- Hangs and closes the left end of a drip gutter, and keeps splashes off a screw drive to its left. y runs back from the kiosk's front, z up from the floor.
- Gutter: stainless trough, 1.5 mm sheet, y 17 to 61, z 542 to 576, its end at x 119.
- Above: the underside of a stainless chamber at z 829.5, which begins at y 33.
- Drive: its parts, with the shutter's tail, reach x 110; its screw stands at y 45, from z 550 to 828. Its back plate starts at y 73.
- A shutter sheet at y 24 to 26 slides up and down across this end; here its lower edge comes down to z 587.
- Load: gutter and contents, under 1 kg.
- Coffee and milk, rinsed.
- 150 a year.

One flat plate can be hanger, end wall and splash guard together. It is laser-cut from 3 mm stainless steel 304, which welds to both neighbours and stands rinsing. The load is under 10 N, so thickness is not a question of strength. The plate takes up x 116 to 119, which leaves 6 mm to the drive.

The lower part closes the gutter. It spans y 17 to 61 and z 537 to 576, so it ends 5 mm below the trough and leaves a ledge for the weld.

Above z 576 the front edge steps back to y 33. The shutter passes in front of this neck with 7 mm of room, and at its lowest its edge stays 11 mm above the step. The neck runs up to the chamber at z 829.5. It is 28 mm wide, from y 33 to 61, and so covers the screw at y 45 over its whole height.

The lower corners have 6 mm radii, the step 3 mm.

The part in CadQuery (millimetres):

```python
"""Gutter shield. Closes the gutter's left end, and shields the shutter's drive from splashes. With outlet = True the program makes the plate for the right end instead, with a hole for the drain."""

import cadquery as cq

SKIN = 1.5
HATCH_X = 245
CHAMBER_Y = (33, 215)
CHAMBER_Z = 831
CHAMBER_PLATE_T = 3
UNDER_CHAMBER = CHAMBER_Z - SKIN
DRAIN_D = 12
DRAIN_WALL = 1
GUTTER_X = (HATCH_X - 126, HATCH_X + 126)
GUTTER_Y = (17, 61)
GUTTER_Z = (542, 576)
GUTTER_OUTLET = (GUTTER_X[1], sum(GUTTER_Y) / 2, GUTTER_Z[0] + SKIN + DRAIN_D / 2 - DRAIN_WALL)
outlet = False

(y0, y1), z0, z1, neck = GUTTER_Y, GUTTER_Z[0] - 5, GUTTER_Z[1], CHAMBER_Y[0]
part = (
    cq.Workplane("YZ", origin=(GUTTER_X[outlet], 0, 0))
    .polyline([(y0, z1), (y0, z0), (y1, z0), (y1, UNDER_CHAMBER), (neck, UNDER_CHAMBER), (neck, z1)])
    .close()
    .extrude(CHAMBER_PLATE_T if outlet else -CHAMBER_PLATE_T)
)
part = part.edges("|X").filter(lambda e: abs(e.Center().z - z1) < 0.01).fillet(3)
part = part.edges("|X").filter(lambda e: abs(e.Center().z - z0) < 0.01).fillet(6)
if outlet:
    part = part.cut(
        cq.Workplane("YZ", origin=GUTTER_OUTLET).circle((DRAIN_D + 0.1) / 2).extrude(CHAMBER_PLATE_T)
    )

result = part
```
